Design a long cover for the outer side of a mast upright, which hides wiring and carries a light bar, a stop button and a lamp. Datum: the upright's outer face, its centreline and the floor. The upright is 135 wide.

Posts 48 long with M6 threads stand on the centreline at heights 240, 740, 1,260 and 1,860. Stop button at 660, needing 45 behind the panel; lamp at 1,185; both fit 22.3 holes. Light lens: 90 x 460, centred at 1,540, with M3 threads 33 either side at 65 and 195 above and below its centre. The LEDs shine from behind the panel.

A bulkhead stands 67.5 behind the centreline. Cables come through it at 1,234 and 1,262, 15 out from the upright, in 25 mm grommets. A scanner ends at 116 and the mast's crown starts at 1,975. People will hit the stop button hard. 200 a year.

A blow on the stop button must not dent the panel. A channel of 2 mm DC01, laser-cut and bent twice, is stiff along its length and rests on the four posts. One post is 80 mm from the button.

It is 133 mm wide, so it clears the bulkhead by 1 mm, and its 49 mm flanges stop 1 mm short of the upright. The posts therefore set its position, not the coated faces. It runs from 125 to 1,974 mm, between scanner and crown.

The light shines through a 44 x 400 window, small enough for the lens to cover it, with eight 3.4 mm holes beside it. The rear flange has a notch 60 high and 29 deep, open at its edge, so the cover lifts off over the cables and their grommets.

The model, in build123d:

```python
"""Near mast cover.

The origin is on the centreline, in the panel's outer face and at the cover's lower end: 50 out from the upright and 125 above the floor.
Y points to the upright, Z up, and the bulkhead is at -X.
"""

import math
from itertools import pairwise
from build123d import *

Z = Vector(0, 0, 1)
SIDES = (-1, 1)
CLEAR = {3: 3.4, 4: 4.5, 5: 5.5, 6: 6.6, 8: 9, 10: 11, 12: 13.5}  # clearance holes, ISO 273
PANEL_HOLE = 22.3  # for buttons and lamps, IEC 60947-5-1
MAST_TOP = 1975
POST_L = 48
MAST_POST_Z = (240, 740, 1260, 1860)
MAST_COVER_T, MAST_COVER_W = 2, 133
MAST_COVER_Z = 125  # above the fork scanners
SIDE_WAY_Z = 1248
SIDE_NOTCH = (58, 60)
SIDE_STOP_Z, SIDE_LAMP_Z = 660, 1185
LIGHT_Z = 1540
LIGHT_WINDOW = (44, 400)
LIGHT_HOLES = [(s * 33, v) for s in SIDES for v in (-195, -65, 65, 195)]


def straights(path, radius):
    """Start, end and direction of each straight of a path whose corners are rounded."""
    points = [Vector(p) for p in path]
    ways = [(b - a).normalized() for a, b in pairwise(points)]
    cuts = [0, *(radius * math.tan(math.radians(u.get_angle(v)) / 2) for u, v in pairwise(ways)), 0]
    return [(a + way * c0, b - way * c1, way) for (a, b), way, (c0, c1) in zip(pairwise(points), ways, pairwise(cuts))]


def strip(path, thickness, radius):
    """The section of a bent sheet: path is its middle line, radius the inside radius of its bends."""
    runs = [(a, b, way, way.cross(Z) * thickness / 2) for a, b, way in straights(path, radius + thickness / 2)]
    with BuildSketch() as section:
        with BuildLine():
            for s in SIDES:
                for a, b, _, out in runs:
                    Line(a + s * out, b + s * out)
                for (_, b, way, out), (a, _, _, on) in pairwise(runs):
                    TangentArc(b + s * out, a + s * on, tangent=way)
            for end, out in ((runs[0][0], runs[0][3]), (runs[-1][1], runs[-1][3])):
                Line(end - out, end + out)
        make_face()
    return section.sketch


def mirrored(half):
    """A path from the near side to the far side, from its far half."""
    return [*((u, -v) for u, v in half[::-1]), *half]


MAST_COVER_DEEP = POST_L + MAST_COVER_T - 1
MAST_COVER_PATH = [(v, u) for u, v in mirrored([(MAST_COVER_T / 2, (MAST_COVER_W - MAST_COVER_T) / 2), (MAST_COVER_DEEP, (MAST_COVER_W - MAST_COVER_T) / 2)])]

with BuildPart() as cover:
    extrude(strip(MAST_COVER_PATH, MAST_COVER_T, MAST_COVER_T), MAST_TOP - 1 - MAST_COVER_Z, dir=Z)
    with BuildSketch(Plane.XZ.shift_origin((0, 0, -MAST_COVER_Z))):
        with Locations(*[(0, z) for z in MAST_POST_Z]):
            Circle(CLEAR[6] / 2)
        with Locations((0, SIDE_STOP_Z), (0, SIDE_LAMP_Z)):
            Circle(PANEL_HOLE / 2)
        with Locations((0, LIGHT_Z)):
            RectangleRounded(*LIGHT_WINDOW, 10)
            with Locations(*LIGHT_HOLES):
                Circle(CLEAR[3] / 2)
    extrude(amount=-MAST_COVER_T, mode=Mode.SUBTRACT)
    with BuildSketch(Plane.YZ):  # cable notch toward the bulkhead
        with Locations((MAST_COVER_DEEP, SIDE_WAY_Z - MAST_COVER_Z)):
            RectangleRounded(*SIDE_NOTCH, 6)
    extrude(amount=-MAST_COVER_W, mode=Mode.SUBTRACT)

result = cover.part
```
